Detergent tank of a window robot, open at the top; a separate lid will be joined to it for good. x is from the robot's middle line, y from the edge of the fan's cover, z from the floor on which the tank stands. In mm.

- It holds at least 70 ml of detergent.
- The lid's underside lies at z 27.2, where it is screwed to posts at x ±20, y -6.5.
- The robot's end wall is an arc about x 0, y -12. Its inner radius is 62 up to z 20. Above that it leans in, to about 58.6 at z 27.2 and 57.8 at z 28.7, the lid's top.
- Screw columns, 9.6 across, stand at x 0, y 43 and at x ±55, y -6.
- When the robot wipes sideways, the +y end hangs down. The lid's outlet sits near that end, at x 18.5, y 32.5.
- No leaks in any position, as electronics share the housing.
- 100,000 a year.

The volume has to come from an awkward space, so the tank fills it: a flat front 0.5 mm from the cover, and a round back of radius 57 mm, 5 mm inside the end wall at the floor, but only 1.6 mm at the rim, where that wall leans in. A notch 13 mm wide goes round the middle column. The corners have a radius of 3.5 mm.

Walls and floor are 1.5 mm thick. Inside, about 3,120 mm² x 25.7 mm give 80 ml. With the +y end down, some 12 ml lie below the outlet and stay there.

ABS stands diluted detergent and welds well to a lid of the same material. The tank is one injection moulding without holes or joints below its rim, so only the weld at the top and the lid's own openings have to be tight.

The walls taper by 0.6° a side. That costs 0.3 mm at the floor and lets a 27 mm deep box leave its core. It is filled from the middle of the floor. The melt runs some 45 mm to the rim's front and some 80 mm to its ends, so it doesn't arrive evenly, but ABS fills that length at 1.5 mm.

The part in CadQuery (millimetres):

```python
"""Tank. y is from the robot's middle and z from the glass: the brief's y 0 is y 87 here, and its z 0 is FLOOR_Z."""

import cadquery as cq

WALL = 2.2
DEEP_DRAFT = 0.6  # taper of the tank's walls, in degrees a side
BASE_Z = 22
FLOOR_Z = BASE_Z + WALL
SEAM = (69, 140, 65)  # an outline is half width, half length, end radius
TANK_R, TANK_Y, TANK_NOTCH_W, TANK_NOTCH_Y, TANK_Z, TANK_T = 57, 87.5, 13, 123, 51.4, 1.5


def tank_outline():
    centre = SEAM[1] - SEAM[2]
    outline = (
        cq.Sketch()
        .push([(0, centre)])
        .circle(TANK_R)
        .reset()
        .push([(0, TANK_Y / 2)])
        .rect(140, TANK_Y, mode="s")
        .reset()
        .push([(0, (TANK_NOTCH_Y + 140) / 2)])
        .rect(TANK_NOTCH_W, 140 - TANK_NOTCH_Y, mode="s")
        .reset()
        .vertices()
        .fillet(3.5)
        .reset()
    )
    return outline.wires().val().moved(cq.Location((0, 0, TANK_Z)))


def tank_room():
    return (
        cq.Workplane(tank_outline())
        .toPending()
        .offset2D(-TANK_T)
        .extrude(FLOOR_Z + TANK_T - TANK_Z, taper=DEEP_DRAFT)
    )


tank = (
    cq.Workplane(tank_outline())
    .toPending()
    .extrude(FLOOR_Z - TANK_Z, taper=DEEP_DRAFT)
    .cut(tank_room())
)

result = tank
```
